This link joins the turning base joint of a small hand-guided arm to its shoulder. Take the centre of the lower servo's horn face as datum, z up. The horn is 16 across, with four pilots for 2 mm screws on a 12 circle (on x and y), at most 3 deep, and a centre well 5.1 across and 1.5 deep.

The shoulder axis is level, along y, 133 up. Its servo measures 20 in x, 23 in y and 34 in z, centred on the axis in x and y, and its lower end is at z = 108.5. That end has two holes for 2 mm screws in each y face, at x = ±8 and 2 above the end. The next link swings ±101° overhead, so stay at least 14 below the axis.

The shoulder joint gives way at 0.93 N m. An optional balance spring hooks in at x 7.5, y 20, z 94.5. Indoor use; 200 a year.

Printed upright in PLA, the column needs no support: the horn's face lies on the bed, the servo's seat is on top and the spring lug's underside rises at 42°. Layers then lie across the bending, so it gets five perimeters and a 40% fill.

It starts as a 28 mm round foot, 4 thick, and becomes 25 x 28 at the servo. Four flutes leave a crossed web 3.25 thick and let a screwdriver down to the horn's screws. The foot stays flat for printing, so a loose nylon sleeve in a centre hole does the centring.

The seat is 8.5 deep, which ends the column 16 below the axis. Crush ribs and pads take up its 0.3 mm of room. At 0.93 N m the case screws, 16 apart, carry 930 / 16 = 58 N, shared by two. The posts round these holes are the weak spot and should be tried on a first print. A small lug with a 1.6 mm hole, 5 mm deep, takes the bent end of the optional spring.

The part in build123d (millimetres):

```python
"""Column."""

from build123d import *

UP = (Align.CENTER, Align.CENTER, Align.MIN)
OVER = Rot(180, 0, 0)
SHOULDER_HEIGHT = 167
UPPER_ARM = 158
ELBOW_OFFSET = 41
FOREARM = 192
WRIST_OFFSET = 44
SERVO_W, SERVO_L, SERVO_H = 20, 34, 23
SERVO_NEAR = 9.5
SERVO_FAR = SERVO_L - SERVO_NEAR
SERVO_MID = SERVO_L / 2 - SERVO_NEAR
CASE_PITCH_X, CASE_PITCH_Y = 30, 16
NEAR_HOLES = [(SERVO_MID - CASE_PITCH_X / 2, s * CASE_PITCH_Y / 2) for s in (1, -1)]
FAR_HOLES = [(SERVO_MID + CASE_PITCH_X / 2, s * CASE_PITCH_Y / 2) for s in (1, -1)]
HORN_H = 3
HORN_PCD = 12
HORN_WELL_D = 5.1
SEAT_PLAY = 0.3
SEAT_PAD_W, SEAT_PAD_BELOW = 4, 1.5  # pads under the case screws close the seat's play there
CRUSH_RIB_D, CRUSH_RIB_IN = 1.5, 2.25  # round ribs at a seat's sides; their crests flatten as the case goes in
SLEEVE_HOLE_DEPTH = 1.5
LEAD_IN = 0.5
SCREW_CLEAR, DRIVER_HOLE = 2.3, 4.4
HORN_GRIP, CHEEK_GRIP = 3.25, 2.25  # 6 mm screws through the foot enter the horn by 2.75, of 3 at most; the second grip is for other links
FLANGE_T = 2.5
PEDESTAL_TOP = 31
COLUMN_AXIS = SHOULDER_HEIGHT - PEDESTAL_TOP - HORN_H
FLUTED_D, FLUTED_X, FLUTED_Y, FLUTED_R = 28, 25, 28, 2.5
FLUTED_FOOT, FLUTED_SEAT = 4, 8.5
FLUTE_FRONT_W, FLUTE_SIDE_W, FLUTE_ROOT = 13.5, 10.5, 2.3
TIE_HOLE_D, TIE_HOLE_BELOW = 1.6, 3.5
COLUMN_LUG = [(11, 84), (20, 92), (20, 102.5), (17.5, 105), (11, 105)]
COLUMN_LUG_T, SPRING_HOLE_D = 4.5, 1.6
SERVO_3_FACE = 94
ELBOW_AXIS = UPPER_ARM - SERVO_3_FACE - HORN_H
BLOCK_HALF = 14
SERVO_5_FACE = 73.5
WRIST_AXIS = FOREARM - SERVO_5_FACE - HORN_H
WRIST_DROP = 28
TRIGGER_X, TRIGGER_Z, SERVO_8_FACE = -15, -23.5, 7


def frame(origin, x_dir, z_dir):
    return Plane(origin=origin, x_dir=x_dir, z_dir=z_dir).location


def box(x, y, z, mode=Mode.ADD):
    """A block between the given limits, in the part that is being built."""
    corner, size = [min(v) for v in (x, y, z)], [abs(v[1] - v[0]) for v in (x, y, z)]
    add(Solid.make_box(*size, Plane(origin=corner)), mode=mode)


SERVO_IN = {1: frame((0, 0, PEDESTAL_TOP), (0, -1, 0), (0, 0, 1)),
            2: frame((0, -SERVO_H / 2, COLUMN_AXIS), (0, 0, -1), (0, -1, 0)),
            3: frame((0, 0, SERVO_3_FACE), (0, 1, 0), (0, 0, 1)),
            4: frame((ELBOW_OFFSET, -SERVO_H / 2, ELBOW_AXIS), (0, 0, -1), (0, -1, 0)),
            5: frame((-ELBOW_OFFSET, 0, SERVO_5_FACE), (1, 0, 0), (0, 0, 1)),
            6: frame((0, SERVO_H / 2, WRIST_AXIS), (0, 0, -1), (0, 1, 0)),
            7: frame((WRIST_OFFSET, 0, -WRIST_DROP - SERVO_H), (1, 0, 0), (0, 0, -1)),
            8: frame((TRIGGER_X, SERVO_8_FACE, TRIGGER_Z), (1, 0, 0), (0, 1, 0))}
ROLL_HORN = Pos(0, 0, -HORN_H)
FAR_HORN = frame((0, -SERVO_H / 2, 0), (1, 0, 0), (0, -1, 0))
HORN_IN = {1: ROLL_HORN, 2: FAR_HORN, 3: ROLL_HORN, 4: FAR_HORN, 5: ROLL_HORN,
           6: frame((0, SERVO_H / 2, 0), (1, 0, 0), (0, 1, 0)),
           7: frame((0, 0, HORN_H), (1, 1, 0), (0, 0, -1)),
           8: frame((0, 0, 0), (1, 0, 0), (0, 1, 0)) * Rot(0, 0, 110)}


def wheel_seats(wheel, grip, count=4):
    return [wheel * Rot(0, 0, 90 * k) * Pos(HORN_PCD / 2, 0, HORN_H + grip) for k in range(count)]


def back_seats(servo, holes, grip):
    return [servo * Pos(x, y, -SERVO_H - grip) * OVER for x, y in holes]


def side_seats(servo, half):
    """Two screws into each face of a servo's far end, through walls that stand half apart from its middle."""
    grip = half - SERVO_H / 2
    return [servo * Pos(x, y, grip) for x, y in FAR_HOLES] + back_seats(servo, FAR_HOLES, grip)


HORN_SEATS = {n: wheel_seats(HORN_IN[n], CHEEK_GRIP if n in (2, 4) else HORN_GRIP, 3 if n == 8 else 4) for n in HORN_IN}
CASE_SEATS = {1: back_seats(SERVO_IN[1], NEAR_HOLES + FAR_HOLES, FLANGE_T),
              2: side_seats(SERVO_IN[2], FLUTED_Y / 2),
              3: back_seats(SERVO_IN[3], NEAR_HOLES + FAR_HOLES, FLANGE_T),
              4: side_seats(SERVO_IN[4], BLOCK_HALF),
              5: back_seats(SERVO_IN[5], NEAR_HOLES + FAR_HOLES, FLANGE_T),
              6: side_seats(SERVO_IN[6], FLUTED_Y / 2),
              7: back_seats(SERVO_IN[7], NEAR_HOLES + FAR_HOLES, FLANGE_T),
              8: back_seats(SERVO_IN[8], NEAR_HOLES + FAR_HOLES, FLANGE_T)}


def screw_holes(seats, grip, reach=0):
    """Clearance holes under the seats, and the way for head and driver above them."""
    for seat in seats:
        add(seat * Pos(0, 0, -grip - 0.1) * Solid.make_cylinder(SCREW_CLEAR / 2, grip + 0.2), mode=Mode.SUBTRACT)
        if reach:
            add(seat * Solid.make_cylinder(DRIVER_HOLE / 2, reach), mode=Mode.SUBTRACT)


def flared_mouth(x, y, z, way=1):
    """The lead-in round the mouth of a servo's seat, which opens at height z."""
    with BuildPart() as mouth:
        with BuildSketch(Plane.XY.offset(z - way * LEAD_IN)):
            with Locations((sum(x) / 2, sum(y) / 2)):
                Rectangle(x[1] - x[0], y[1] - y[0])
        with BuildSketch(Plane.XY.offset(z)):
            with Locations((sum(x) / 2, sum(y) / 2)):
                Rectangle(x[1] - x[0] + 2 * LEAD_IN, y[1] - y[0] + 2 * LEAD_IN)
        loft()
    return mouth.part


def end_seat(servo, depth):
    """The room for a servo's far end. Crush ribs take up the play at its sides, so that it can't rock; pads under the four screws touch it, so that no screw bends a wall."""
    play, gripped = SEAT_PLAY / 2, (SERVO_FAR - depth + SEAT_PAD_BELOW, SERVO_FAR)
    with BuildPart() as room:
        box((SERVO_FAR - depth, SERVO_FAR), (-SERVO_W / 2 - play, SERVO_W / 2 + play), (-SERVO_H - play, play))
        for side in (1, -1):
            hole = side * CASE_PITCH_Y / 2
            for face, out in ((0, 1), (-SERVO_H, -1)):
                box(gripped, (hole - SEAT_PAD_W / 2, hole + SEAT_PAD_W / 2), (face, face + out * play), Mode.SUBTRACT)
                with Locations((gripped[0], side * (SERVO_W + CRUSH_RIB_D) / 2, face - out * CRUSH_RIB_IN)):
                    Cylinder(CRUSH_RIB_D / 2, depth, rotation=(0, 90, 0), align=UP, mode=Mode.SUBTRACT)
    return servo * room.part


def fluted_link(axis, servo, horn_seats, case_seats):
    """Round at the horn, square round the next servo. Four flutes leave a crossed web and lead the driver to the horn's screws."""
    floor = axis - SERVO_FAR
    top, square_from = floor + FLUTED_SEAT, floor - 2 * TIE_HOLE_BELOW
    seat_x, seat_y = [(-(size + SEAT_PLAY) / 2, (size + SEAT_PLAY) / 2) for size in (SERVO_W, SERVO_H)]
    with BuildPart() as link:
        with BuildSketch():
            with BuildLine():
                for quarter in range(0, 360, 90):
                    CenterArc((0, 0), FLUTED_D / 2, quarter - 15, 30)
                    CenterArc((0, 0), FLUTED_D / 2, quarter + 15, 60)
            make_face()
        with BuildSketch(Plane.XY.offset(square_from)) as square:
            RectangleRounded(FLUTED_X, FLUTED_Y, FLUTED_R)
        loft(ruled=True)
        extrude(square.sketch, amount=top - square_from)
        with BuildSketch(Plane.XY.offset(FLUTED_FOOT)):
            for turn, width in ((0, FLUTE_FRONT_W), (90, FLUTE_SIDE_W), (180, FLUTE_FRONT_W), (270, FLUTE_SIDE_W)):
                half = width / 2
                Polygon((FLUTE_ROOT, 0), (FLUTE_ROOT + half, -half), (FLUTED_D, -half), (FLUTED_D, half), (FLUTE_ROOT + half, half), align=None, rotation=turn)
        extrude(amount=top, mode=Mode.SUBTRACT)
        add(end_seat(servo, FLUTED_SEAT), mode=Mode.SUBTRACT)
        add(flared_mouth(seat_x, seat_y, top), mode=Mode.SUBTRACT)
        with Locations(*[(s * CASE_PITCH_Y / 2, 0, floor - TIE_HOLE_BELOW) for s in (1, -1)]):
            Cylinder(TIE_HOLE_D / 2, FLUTED_Y, rotation=(90, 0, 0), mode=Mode.SUBTRACT)
        with Locations(*[(0, s * 10, floor - TIE_HOLE_BELOW - 2) for s in (1, -1)]):
            Cylinder(TIE_HOLE_D / 2, FLUTED_X, rotation=(0, 90, 0), mode=Mode.SUBTRACT)
        with BuildSketch(Plane.XZ):  # for the pilot sleeve, which leaves the foot flat; the pointed roof needs no support
            bore = HORN_WELL_D / 2
            Polygon((0, 0), (bore + LEAD_IN, 0), (bore, LEAD_IN), (bore, SLEEVE_HOLE_DEPTH), (0, SLEEVE_HOLE_DEPTH + bore), align=None)
        revolve(axis=Axis.Z, mode=Mode.SUBTRACT)
        screw_holes(horn_seats, HORN_GRIP, 1)
        screw_holes(case_seats, (FLUTED_Y - SERVO_H) / 2)
    return link.part


with BuildPart() as column:
    with BuildSketch(Plane.YZ.offset(FLUTE_SIDE_W / 2)):  # anchor for a shoulder spring
        Polygon(*COLUMN_LUG, align=None)
    extrude(amount=COLUMN_LUG_T)
    with Locations((FLUTE_SIDE_W / 2 + COLUMN_LUG_T / 2, COLUMN_LUG[1][0], COLUMN_LUG[1][1] + 2.5)):
        Cylinder(SPRING_HOLE_D / 2, 10, rotation=(90, 0, 0), mode=Mode.SUBTRACT)
    add(fluted_link(COLUMN_AXIS, SERVO_IN[2], HORN_SEATS[1], CASE_SEATS[2]))

result = column.part
```
